Inside a shock absorber's hollow piston rod, a control movement has to travel from a cross pin at the bottom to a valve needle near the top. Your part links the two.

With the adjuster at mid-setting, the top of the 3 mm cross pin and the flat end of the needle are 130.9 mm apart. Both move 3 mm along the axis together. The passage between them is 4 mm in diameter for most of its length and slightly wider at the ends. Nothing is fastened: the needle is always pressed back toward the pin.

Oil pressure of 100 bar on the needle's 5 mm bore gives a push of about 200 N. Some moisture can get in at the pin. We build 10,000 a year, and any error in length shifts the adjuster's zero.

A plain length of bright bar does this: cut, faced to 130.9 mm and chamfered 0.3 mm at both ends so that it slides in without catching. Stainless steel 303 copes with moisture from the open end.

The diameter is 3.5 mm, a stock size that leaves 0.25 mm all round in the 4 mm passage. As a long thin strut it could buckle, so I check that first. With pinned ends it would take about 800 N, four times the 200 N push, and the passage wall supports it besides. Direct stress is about 20 MPa in the shaft and 30 MPa on the chamfered end.

Flat ends suit both neighbours: one bears on the needle's flat end, the other across the round pin. Since length sets the zero, facing it is the one operation that needs care.

The model, in FreeCAD:

```python
"""Push rod."""

import math
import FreeCAD as App
import Part
from FreeCAD import Vector

LENGTH = 380
BREAK = 0.3
EYE_D = 35
NUT_H = 5
NUT_SET = 22.5
PIN_D = 3
PIN_AT = 27.5
NEEDLE_LIFT = 3  # three turns from the seat, set half way
TUBE_L = 181
LUG_AT = 44.5
CAP_DEPTH = 14.5
HEAD_AT = 1
GUIDE_L = 12
GUIDE_AT = 5
SEAL_ROOM = 6
WASHER_T = 1
BUMPER_H = 8
SEAL_AT = GUIDE_AT + GUIDE_L
WASHER_AT = SEAL_AT + SEAL_ROOM
BUMPER_AT = WASHER_AT + WASHER_T
POST_L = 37
JET_L = 20
JET_BORE = 2.3
JET_SEAT = 0.2
NEEDLE_L = 33
TAPER_D = 2.25  # the taper meters; the 45 degree shoulder behind it seats, and can't wedge
NEEDLE_TIP_D = 0.8
NEEDLE_ANGLE = 15
PUSH_D = 3.5


def tan(degrees):
    return math.tan(math.radians(degrees))


CONE_L = (TAPER_D - NEEDLE_TIP_D) / 2 / tan(NEEDLE_ANGLE)
SEATED = CONE_L + JET_SEAT + (JET_BORE - TAPER_D) / 2  # how far the shut needle reaches into the jet
EYE_Z = EYE_D / 2
NUT_Z = EYE_Z + NUT_SET
HOUSING_Z = NUT_Z + NUT_H
PIN_Z = HOUSING_Z + PIN_AT
TOP_Z = EYE_Z + LENGTH
CAP_Z = TOP_Z - LUG_AT
TUBE_Z = CAP_Z + CAP_DEPTH - TUBE_L
HEAD_Z = TUBE_Z + HEAD_AT
BUMPER_Z = HEAD_Z + BUMPER_AT
POST_Z = BUMPER_Z + BUMPER_H
JET_Z = POST_Z + POST_L
NEEDLE_Z = JET_Z - JET_L + SEATED - NEEDLE_LIFT / 2 - NEEDLE_L
PUSH_L = NEEDLE_Z - PIN_Z - PIN_D / 2

rod = Part.makeCylinder(PUSH_D / 2, PUSH_L)
rims = [edge for edge in rod.Edges if isinstance(edge.Curve, Part.Circle)]
result = rod.makeChamfer(BREAK, rims)
Part.show(result)
```
